- Closes an air cylinder where its rod leaves, and houses the end cushion. 25 bar; 3 kN end knock.
- Datum: body's end x = 0, outward positive; middle y = 0; base z = 0. Yoke stops at x 17.5, with the cylinder's full force: the machine's guard keeps fingers out of the gap.
- Bore 25 on z 19, its mouth 27.4 x 2 for an O-ring 25 x 1.5; the piston's 21 mm rubber buffer stops at x -12. The piston's 12 mm spear reaches 16.5 further, through a floating seal 12 x 17 x 3.
- 10 mm rod: bush 10 x 12 x 4, seal 10 x 15 x 3.
- 16 mm guide rods at y ±34, z 19, wipers 22 x 3.
- Needle at x 5.5, y -14, from above: 2.5 seat under z 22.4, 7 mm O-ring bore, M8 x 0.5 sleeve with 8.85 x 5.7 head.
- M4 screws at (y, z) -41, 33.5; 32, 38.5; ±24, 6. 3 mm dowel at -38, 5.5. The body's M5 thread at -28.5, 38.5 stays free for an add-on stroke stop.
- G1/8 on top and on side +y; switch cables pass within y ±8, above z 36.
- 1,500 yearly.

Milled from 6061 and anodised: the air passages are straight drillings square to a face, which a casting would need anyway, with pores to fear at 25 bar.

The cap is 15.5 mm thick, 2 mm short of the yoke. Bush, seal and cushion pocket don't fit in that, so a 12 mm spigot carries the pocket into the bore. The pocket is 18.5 mm deep and leaves 2 mm ahead of the spear.

The rod bush goes in from outside, through the seal's groove, onto a 0.8 mm shoulder. The rod seal then shuts it in, so it stays put if its press slackens.

Trapped air takes a 2.2 mm bypass to the needle, then a cross drilling to the pocket. Reamed 4.4 mm seats take a 4.5 mm ball that closes each cross drilling. A 4.5 mm airway joins the two ports over the guide rod.

The screw head at y -41 leaves 1.1 mm of wall to its wiper seat, and 0.8 at the seat's lead-in.

The part in build123d (millimetres):

```python
"""Front cap."""

import math
from build123d import *

AXIS_Z = 19  # piston and both guide rods
GUIDE_Y = 34
M8_FINE = (8, 0.5, 7.5, 8.2)
G18 = (9.73, 0.907, 8.8, 10.4)  # ISO 228 G1/8
DRILL_POINT = 118
LEAD = 0.3  # lead-in of seats and counterbores
BODY_H = 44
BODY_R = 1
RELIEF_W, RELIEF_H, RELIEF_R = 16, 3.5, 3.2  # channel in the underside
BORE_LEAD_ANGLE = 30
DOWEL_AT = (-38, 5.5)
CAP_T, CAP_W, CAP_H = 15.5, 94, 43
CAP_TOP = (BODY_H + CAP_H) / 2
CAP_CHANNEL_W, CAP_CHANNEL_Z = 17, 35.5  # lets switches and their cables out
NOTCH_Y, NOTCH_W, NOTCH_Z = -28.5, 10, 33.5
OPEN_SCREW = (-41, 33.5)  # its head lies in a slot that opens to the side
SUNK_SCREWS = [(32, 38.5), (-24, 6), (24, 6)]
CAP_SCREWS = [OPEN_SCREW, *SUNK_SCREWS]
CAP_HOLE_D = 4.5
CAP_SINK_D = 8
CAP_SINK_L = 4.6
DOWEL_HOLE_D, DOWEL_HOLE_L = 3.1, 4
GUIDE_HOLE_D = 17  # clears the guide rods behind their wipers
SPIGOT_D, SPIGOT_LEAD = 24.95, 0.5
FRONT_SPIGOT = 12
POCKET_D, POCKET_L = 14, 18.5  # takes the cushion spear
CUSHION_LIP, CUSHION_GROOVE_D, CUSHION_GROOVE_W = 1.2, 17, 3.4
BYPASS_D, BYPASS_R, BYPASS_ANGLE = 2.2, 10.5, 26  # from the cylinder to the needle
BYPASS_AT = (-BYPASS_R * math.cos(math.radians(BYPASS_ANGLE)), AXIS_Z + BYPASS_R * math.sin(math.radians(BYPASS_ANGLE)))
BYPASS_DEPTH = 4.8
VENT_W, VENT_L = 2, 0.5  # lets air past the buffer while it lies on the spigot
NEEDLE_DEPTH, NEEDLE_Y = 5.5, -14
HEAD_SEAT_D, HEAD_SEAT_LEAD = 9, 0.1  # takes the sleeve's head
SLEEVE_TAP_L, SLEEVE_DRILL_L = 11.3, 12.1
NEEDLE_BORE_D, NEEDLE_FLOOR_Z, NEEDLE_SEAT_D, NEEDLE_SEAT_L = 7, 22.4, 2.5, 23.5  # bore and seat H7
NEEDLE_ROOM_D, NEEDLE_ROOM_H = 8.5, 2.3  # undercut that the bypass opens into
CROSS_MOUTH_D, CROSS_MOUTH_L = 4.6, 6  # the ball passes it freely
CROSS_D, CROSS_L = 4, 40  # on into the pocket: the near one under the needle, the far one under the top port
BALL_SEAT_D = 4.4
BALL_SEAT_L = 25.5
PORT_DEPTH, TOP_PORT_Y, SIDE_PORT_Z = 7.3, 19.7, 34
TOP_THREAD_L, TOP_DRILL_L = 9.5, 12
SIDE_PORT_THREAD_L, SIDE_PORT_DRILL_L = 8, 9.5
DROP_D, DROP_Y = 4, 18.5  # from the top port's floor down to the far cross drilling
AIRWAY_D, AIRWAY_Z, AIRWAY_L = 4.5, 32.3, 28.5  # from the side port's floor straight over the guide rod to the top port
ROD_BUSH_OD, ROD_BUSH_L = 12, 4
ROD_HOLE_D = 10.6
ROD_GROOVE_D, ROD_GROOVE_W, ROD_LIP_D, ROD_LIP = 15, 3.2, 12.5, 1
ROD_BUSH_DEPTH = CAP_T - ROD_LIP - ROD_GROOVE_W  # cold and heat slacken the bush's press, so it lies shut in between a shoulder and the rod seal
WIPER_OD = 22
WIPER_L = 3
SLEEVE_HEAD_L = 5.7


def point_length(d):
    return d / 2 / math.tan(math.radians(DRILL_POINT / 2))


def lead_length(wide, narrow):
    """How long the lead-in from a wider bore to a narrower one is."""
    return (wide - narrow) / 2 / math.tan(math.radians(BORE_LEAD_ANGLE))


def on(origin, outward):
    """A place on a face, for a hole or a round part."""
    return Plane(origin, z_dir=outward).location


def half_section(*corners):
    """The half section of a round shape about Z, from its (diameter, z) corners."""
    with BuildSketch(Plane.XZ) as section:
        with BuildLine():
            Polyline([(d / 2, z) for d, z in corners], close=True)
        make_face()
    return section.sketch


def round_cutter(*corners):
    with BuildPart() as cutter:
        revolve(half_section(*corners), Axis.Z)
    return cutter.part


def drilled(d, depth):
    return round_cutter((0, 0), (d, 0), (d, -depth), (0, -depth - point_length(d)))


def seat(d, depth, lead=LEAD):
    """A flat-bottomed bore with a lead-in."""
    return round_cutter((0, 0), (d + 2 * lead, 0), (d, -lead), (d, -depth), (0, -depth))


def port(length, depth):
    """G1/8, with a flat floor on which the next drill starts."""
    d, _, core, mouth = G18
    return round_cutter((0, 0), (mouth, 0), (d, (d - mouth) / 2), (d, -length), (core, -length), (core, -depth), (0, -depth))


def needle_bore():
    """From the top: the head's seat, the sleeve's thread, the O-ring's lead-in and bore, and the room over the needle's seat."""
    d, _, core, mouth = M8_FINE
    floor = NEEDLE_FLOOR_Z - CAP_TOP
    return round_cutter((0, 0), (HEAD_SEAT_D + 2 * HEAD_SEAT_LEAD, 0), (HEAD_SEAT_D, -HEAD_SEAT_LEAD), (HEAD_SEAT_D, -SLEEVE_HEAD_L), (mouth, -SLEEVE_HEAD_L), (d, (d - mouth) / 2 - SLEEVE_HEAD_L),
                        (d, -SLEEVE_TAP_L), (core, -SLEEVE_TAP_L), (core, -SLEEVE_DRILL_L), (NEEDLE_BORE_D, -SLEEVE_DRILL_L - lead_length(core, NEEDLE_BORE_D)),
                        (NEEDLE_BORE_D, floor + NEEDLE_ROOM_H), (NEEDLE_ROOM_D, floor + NEEDLE_ROOM_H), (NEEDLE_ROOM_D, floor), (NEEDLE_SEAT_D, floor), (NEEDLE_SEAT_D, -NEEDLE_SEAT_L), (0, -NEEDLE_SEAT_L))


def end_cap(way, spigot):
    """The cap without its rod bore and wiper seats. The inner face is x = 0, and the cap lies to that way of it."""
    out, groove = (way, 0, 0), spigot - CUSHION_LIP
    with BuildPart() as cap:
        with BuildSketch(Plane.YZ):
            with Locations((0, BODY_H / 2)):
                RectangleRounded(CAP_W, CAP_H, BODY_R)
            with Locations((0, CAP_TOP)):
                Rectangle(CAP_CHANNEL_W, 2 * (CAP_TOP - CAP_CHANNEL_Z), mode=Mode.SUBTRACT)
            with Locations((NOTCH_Y, CAP_TOP)):
                Rectangle(NOTCH_W, 2 * (CAP_TOP - NOTCH_Z), mode=Mode.SUBTRACT)
            RectangleRounded(RELIEF_W, 2 * RELIEF_H, RELIEF_R, mode=Mode.SUBTRACT)
            with Locations((-GUIDE_Y, AXIS_Z), (GUIDE_Y, AXIS_Z)):
                Circle(GUIDE_HOLE_D / 2, mode=Mode.SUBTRACT)
            with Locations(*CAP_SCREWS):
                Circle(CAP_HOLE_D / 2, mode=Mode.SUBTRACT)
        extrude(amount=way * CAP_T)
        chamfer(cap.edges().filter_by(Axis.X).filter_by(lambda e: e.center().Z > CAP_TOP - LEAD and abs(e.center().Y) < CAP_W / 2 - 2 * BODY_R), LEAD)
        # Spigot, with the cushion pocket and its seal's groove
        with Locations(on((0, 0, AXIS_Z), (-way, 0, 0))):
            add(round_cutter((0, 0), (SPIGOT_D, 0), (SPIGOT_D, spigot - SPIGOT_LEAD), (SPIGOT_D - 2 * SPIGOT_LEAD, spigot), (0, spigot)))
            add(round_cutter((0, spigot), (POCKET_D + 2 * LEAD, spigot), (POCKET_D, spigot - LEAD), (POCKET_D, groove), (CUSHION_GROOVE_D, groove),
                             (CUSHION_GROOVE_D, groove - CUSHION_GROOVE_W), (POCKET_D, groove - CUSHION_GROOVE_W), (POCKET_D, spigot - POCKET_L), (0, spigot - POCKET_L)), mode=Mode.SUBTRACT)
        with BuildSketch(Plane.YZ.offset(-way * spigot)):
            SlotCenterPoint((BYPASS_AT[0] / 2, (AXIS_Z + BYPASS_AT[1]) / 2), BYPASS_AT, VENT_W)
        extrude(amount=way * VENT_L, mode=Mode.SUBTRACT)
        # Screw heads and dowel
        with Locations(*[on((way * CAP_T, y, z), out) for y, z in SUNK_SCREWS]):
            Hole(CAP_SINK_D / 2, CAP_SINK_L)
        with BuildSketch(Plane.YZ.offset(way * CAP_T)):
            SlotCenterPoint((-CAP_W / 2, OPEN_SCREW[1]), OPEN_SCREW, CAP_SINK_D)
        extrude(amount=-way * CAP_SINK_L, mode=Mode.SUBTRACT)
        with Locations(on((0, *DOWEL_AT), (-way, 0, 0))):
            add(drilled(DOWEL_HOLE_D, DOWEL_HOLE_L), mode=Mode.SUBTRACT)
            add(seat(DOWEL_HOLE_D, DOWEL_HOLE_L), mode=Mode.SUBTRACT)
        # The cushion's air goes through the bypass, past the needle, and along the cross drilling to the pocket
        with Locations(on((-way * spigot, *BYPASS_AT), (-way, 0, 0))):
            add(drilled(BYPASS_D, spigot + BYPASS_DEPTH), mode=Mode.SUBTRACT)
        with Locations((way * NEEDLE_DEPTH, NEEDLE_Y, CAP_TOP)):
            add(needle_bore(), mode=Mode.SUBTRACT)
        with Locations(*[on((way * NEEDLE_DEPTH, side * CAP_W / 2, AXIS_Z), (0, side, 0)) for side in (-1, 1)]):
            add(drilled(CROSS_MOUTH_D, CROSS_MOUTH_L), mode=Mode.SUBTRACT)
            add(drilled(BALL_SEAT_D, BALL_SEAT_L), mode=Mode.SUBTRACT)
            add(drilled(CROSS_D, CROSS_L), mode=Mode.SUBTRACT)
        # Two G1/8 ports, joined to each other and by the far cross drilling to the pocket
        with Locations((way * PORT_DEPTH, TOP_PORT_Y, CAP_TOP)):
            add(port(TOP_THREAD_L, TOP_DRILL_L), mode=Mode.SUBTRACT)
        with Locations((way * NEEDLE_DEPTH, DROP_Y, CAP_TOP)):
            add(drilled(DROP_D, CAP_TOP - AXIS_Z), mode=Mode.SUBTRACT)
        with Locations(on((way * PORT_DEPTH, CAP_W / 2, SIDE_PORT_Z), (0, 1, 0))):
            add(port(SIDE_PORT_THREAD_L, SIDE_PORT_DRILL_L), mode=Mode.SUBTRACT)
        with Locations(on((way * PORT_DEPTH, CAP_W / 2, AIRWAY_Z), (0, 1, 0))):
            add(drilled(AIRWAY_D, AIRWAY_L), mode=Mode.SUBTRACT)
    return cap.part


floor, shoulder, lip = POCKET_L - FRONT_SPIGOT, ROD_BUSH_DEPTH - ROD_BUSH_L, CAP_T - ROD_LIP
with BuildPart() as cap:
    add(end_cap(1, FRONT_SPIGOT))
    # The piston rod's way: shoulder, bush seat, seal groove, and a retaining lip that the bush passes freely
    with Locations(on((0, 0, AXIS_Z), (1, 0, 0))):
        add(round_cutter((0, floor), (ROD_HOLE_D, floor), (ROD_HOLE_D, shoulder), (ROD_BUSH_OD, shoulder), (ROD_BUSH_OD, ROD_BUSH_DEPTH - LEAD), (ROD_BUSH_OD + 2 * LEAD, ROD_BUSH_DEPTH),
                         (ROD_GROOVE_D, ROD_BUSH_DEPTH), (ROD_GROOVE_D, lip), (ROD_LIP_D, lip), (ROD_LIP_D, CAP_T), (0, CAP_T)), mode=Mode.SUBTRACT)
    with Locations(*[on((CAP_T, y, AXIS_Z), (1, 0, 0)) for y in (-GUIDE_Y, GUIDE_Y)]):
        add(seat(WIPER_OD, WIPER_L), mode=Mode.SUBTRACT)

result = cap.part
```
